Each side of the washer's door is lifted by an upright air cylinder, and I need the seat that it stands on. Measure from the cabinet's front edge (x) and from the outer face of the door post (y), a 2 mm stainless sheet. The cylinder's axis is at x = 38, y = 36. Its aluminium foot is 65 square with four through holes for M8 on a 46.5 mm square, screwed from below; we face the foot to height, so your thickness is free. A 4 mm upright web of the frame comes up under the seat, from x = 24 to 28 and out to y = 68.

Lifting the door presses the seat down with 1,180 N, and the cylinder itself weighs 8 kg. Lowering pulls up with 330 N. Hot drips run down the post. Quantity is 80 a year.

A flat plate is enough, since the post and the frame's web already give it two lines of support. It is laser-cut from 6 mm stainless 304, which welds to the post and needs no paint under the drips.

The plate is 72 deep, so the 65 mm foot sits on it with 3.5 mm to spare on either side. Along the post it runs 103 mm from the front edge, longer than the foot, to spread the weld over more of the thin sheet.

If the web gave no help, the plate itself would still hold: (1,180 + 80) N × 36 mm = 45 N·m on 103 × 6²/6 = 618 mm³ gives 73 MPa. The 2 mm post could not take that moment, so the plate has to be welded to the web too.

Four 9 mm holes on the 46.5 square pass the M8 screws. Their 13 mm heads clear the web by nearly 3 mm.

The model, in CadQuery:

```python
"""Cylinder shelf. The origin is on the cylinder's axis, at the plate's underside: the front edge is x = -38, and the post's face lies 36 away in y."""

import cadquery as cq

SIDES = (-1, 1)
HALF = 900
POST_T = 2
DOOR_X = 38
CYLINDER_Y = 938
SHELF_T = 6
CYLINDER_TG = 46.5
CYLINDER_HOLES = [(s * CYLINDER_TG / 2, t * CYLINDER_TG / 2) for t in SIDES for s in SIDES]

result = (
    cq.Workplane("XY")
    .center((65 - DOOR_X) / 2, 0)
    .rect(65 + DOOR_X, 2 * (CYLINDER_Y - HALF - POST_T))
    .extrude(SHELF_T)
    .edges("|Z")
    .fillet(3)
    .cut(cq.Workplane("XY").pushPoints(CYLINDER_HOLES).circle(9 / 2).extrude(SHELF_T))
)
```
